A locker door on a parcel vehicle must stop at 100° when someone leans on its free edge, 318 mm from the hinge, with 100 N. The link that stops it lies in a 3 mm gap between the door's end flange and the fixed deck: it pivots in the deck 100 mm from the hinge axis, and its other end slides along a slot in the flange, on a line through the hinge axis, that may lie anywhere from 120 to 300 mm from the hinge. At each end a 6 mm bearing bush is held to the link by an M4 screw, one facing the deck and one the door, so each pulls up to 2.5 mm off the link's middle plane; it is used outdoors, and 160 are needed a year.

The gap allows only a flat strip. At 2 mm thick it keeps 0.5 mm clear on each side. There is no room for nuts, so both ends are tapped M4 in the strip itself.

The holes are 180 mm apart. With the door shut the slider then lies 280 mm from the hinge, and at 100° it lies 133 mm away, both inside the permitted slot. In the open position the link's line passes 73 mm from the hinge, so the pull is 100 × 318 / 73 = 436 N.

The strip is 14 mm wide with round ends. At a hole, 10 × 2 mm remains: 22 MPa of tension, plus about 163 MPa of bending from the 2.5 mm offset. The sum of 185 MPa is under the roughly 210 that 304 stainless stands, with little to spare. Stainless also needs no coating, which would rub off in so narrow a gap. The outline is laser cut.

CAD program (CadQuery, mm):

```python
"""Wide stay."""

import cadquery as cq

NARROW_BAY = 182
WIDE_BAY = 336
STAYS, STAY_W, STAY_T = {NARROW_BAY: (50, 90), WIDE_BAY: (100, 180)}, 14, 2  # by bay: how far the stay's pivot lies from the hinge, and its length

bay = WIDE_BAY

length = STAYS[bay][1]
result = (
    cq.Workplane("XY")
    .center(length / 2, 0)
    .slot2D(length + STAY_W, STAY_W)
    .pushPoints([(-length / 2, 0), (length / 2, 0)])
    .circle(4 / 2)
    .extrude(STAY_T / 2, both=True)
)
```
